- Holds the two end pieces of a sliding battery carriage at a fixed distance, one on each side of the battery.
- Datum: the carriage's centre line, y sideways, z up.
- End pieces: plastic, 12 mm thick, inner faces 135 mm apart, with 3.4 mm holes at y = ±37.5, z = 9. M3 x 20 screws come through them from outside.
- Battery: its sides at y = ±32. Foam at its ends is squeezed as the carriage is screwed together.
- A guide rod of 6 mm runs parallel at y = ±38, z = -10. The tube round it all has a 96 mm bore.
- Load: the trim drive pushes the carriage with 60 N, 120 N peak, shared between two.
- Dry inside the tube.
- 40 a year.

The bar only has to be the right length and take a screw at each end, so it is sawn from 6 mm 6061 rod and tapped. It lies in dry air and stays bare.

Its length, 135 mm, sets the carriage and with it how far the battery's foam is squeezed, so both bars of a carriage must match.

The thread sets the diameter. At 6 mm there are 1.5 mm of metal round an M3, and the bar's end is wide enough to bear on the plastic round a 3.4 mm hole. Strength isn't in question: 60 N on the 21 mm² left beside the thread is 3 MPa. A thicker bar would eat into the few millimetres that separate it from the battery. The screws reach 8 mm past the end pieces, and the threads are 9 mm deep, so the heads clamp before the screws bottom.

The part in FreeCAD (millimetres):

```python
"""Tie bar, stood on end: Z runs along the bar from one end face. In the carriage it lies parallel to the centre line."""

import FreeCAD as App
import Part
from FreeCAD import Vector

BATTERY = (64, 43, 145)
SLIDER_T = 12
SLIDER_POCKET = 7
CUSHION_T, CUSHION_GIVE = 3, 1  # foam at both ends of the battery
BATTERY_SEAT = SLIDER_T - SLIDER_POCKET + CUSHION_T - CUSHION_GIVE  # from a slider's outer face
CARRIAGE_L = BATTERY[2] + 2 * BATTERY_SEAT
TIE_BAR_D = 6
PITCH = {2.5: 0.45, 3: 0.5, 4: 0.7, 5: 0.8, 6: 1, 8: 1.25, 10: 1.5}


def hole(d, depth, start, direction):
    """A hole from start, along direction."""
    return Part.makeCylinder(d / 2, depth, start, direction)


def tapped(d, depth, start, direction):
    """A blind thread, drilled two pitches deeper."""
    thread = hole(d, depth, start, direction)
    drill = hole(d - PITCH[d], depth + 2 * PITCH[d], start, direction)
    return thread.fuse(drill)


TIE_BAR_L, TIE_THREAD = CARRIAGE_L - 2 * SLIDER_T, 9

bar = Part.makeCylinder(TIE_BAR_D / 2, TIE_BAR_L)
bar = bar.cut(tapped(3, TIE_THREAD, Vector(0, 0, 0), Vector(0, 0, 1)))
bar = bar.cut(tapped(3, TIE_THREAD, Vector(0, 0, TIE_BAR_L), Vector(0, 0, -1)))

result = bar.removeSplitter()
Part.show(result)
```
